Design the soft pad of a prosthetic thumb. It has to grip smooth plastic: in a pinch two fingertips press on it with up to 10 N together, and a 0.2 kg object must not slip.

It sits on a nylon core. Measured from the link's shoulder, the core's radius is 6.3 mm at 0, 4.8 at 15, 5 at 25 and 4.2 at 29 mm, and it ends at 32.3 mm. From about 10 mm on it bends toward the palm, up to 18 degrees, so that its centre lies 5.4 mm to that side at the end. The link behind the shoulder is 16 mm round. The pad must reach at least 40 mm from the shoulder to meet the index finger.

Volume is 25 a year, and there is hardly any money for tools. Users touch it with bare skin indoors.

Grip on smooth plastic and contact with skin call for silicone. It is cast straight round the core in a simple mould, so it needs no separate fitting, and the core's waist and bend help to keep it on. They can't hold it alone: the waist is only 0.2 mm deep, and silicone doesn't stick to bare nylon. The core must be cleaned and coated with a silicone primer for polyamide before the pad is cast.

The sleeve reaches 43 mm from the shoulder. The core ends at 32.3 mm, so the last 10 mm or so are rubber alone. That makes a soft tip, which gives way more than the pad behind it; firm pinches belong on the pad. There the sleeve is 14.4 mm across, with roughly 2 to 3 mm of rubber over the core.

At the shoulder it starts 15.4 mm across, close to the link's 16 mm, with 1.4 mm of wall. A rounded cuff of 16.6 mm follows from 0.5 to 10 mm and thickens the wall to 2 mm or more. A low rounded ridge, 16 mm long, runs along the back. The outside follows the core's bend toward the palm.

The part in CadQuery (millimetres):

```python
"""Thumb sleeve. x runs along the thumb's tip from its joint pin, with the link's shoulder at x = 12; z points to the palm side."""

import math
import cadquery as cq

CORE = [(12, 0, 0, 6.3), (17, 0, 0, 6.1), (22, 0, 2, 5.4), (27, 0.3, 8, 4.8), (32, 1.4, 15, 5), (37, 3, 18, 5), (41, 4.3, 18, 4.2), (43.5, 5.1, 18, 2.7), (44.3, 5.4, 18, 1.2)]
THUMB_SLEEVE = [(12, 0, 0, 7.7), (18, 0, 0, 7.3), (24, 0, 3, 6.9), (30, 0.7, 10, 6.8), (36, 2.4, 16, 7.2), (42, 4.2, 17, 7.2), (48, 5.6, 15, 6.4), (52, 6.2, 14, 5), (54.4, 6.5, 14, 2.8), (55, 6.6, 14, 0.8)]
CUFF_D, CUFF_X = 16.6, (12.5, 22)
BLISTER_X, BLISTER_Z, BLISTER_R = (16, 32), -5.9, 2.8


def tip_body(sections):
    """A smooth solid through round sections that follow the bend of the tip."""
    wires = []
    for x, z, lean, radius in sections:
        c, s = math.cos(math.radians(lean)), math.sin(math.radians(lean))
        plane = cq.Plane(origin=(x, 0, z), xDir=(-s, 1, c), normal=(c, 0, s))
        wires.append(cq.Workplane(plane).circle(radius).val())
    return cq.Workplane(obj=cq.Solid.makeLoft(wires))


def cuff():
    return (
        cq.Workplane("YZ", origin=(CUFF_X[0], 0, 0))
        .circle(CUFF_D / 2)
        .extrude(CUFF_X[1] - CUFF_X[0])
        .edges("%CIRCLE")
        .fillet(2)
    )


def blister():
    """A ridge along the back."""
    (near, far), end_r = BLISTER_X, BLISTER_R - 0.3
    return (
        cq.Workplane("XZ", origin=(0, 0, BLISTER_Z))
        .moveTo(near, 0)
        .lineTo(far, 0)
        .lineTo(far, BLISTER_R - end_r)
        .tangentArcPoint((far - end_r, BLISTER_R), relative=False)
        .lineTo(near + end_r, BLISTER_R)
        .tangentArcPoint((near, BLISTER_R - end_r), relative=False)
        .close()
        .revolve(360, (0, 0), (1, 0))
    )


result = tip_body(THUMB_SLEEVE).union(cuff()).union(blister()).cut(tip_body(CORE))
```
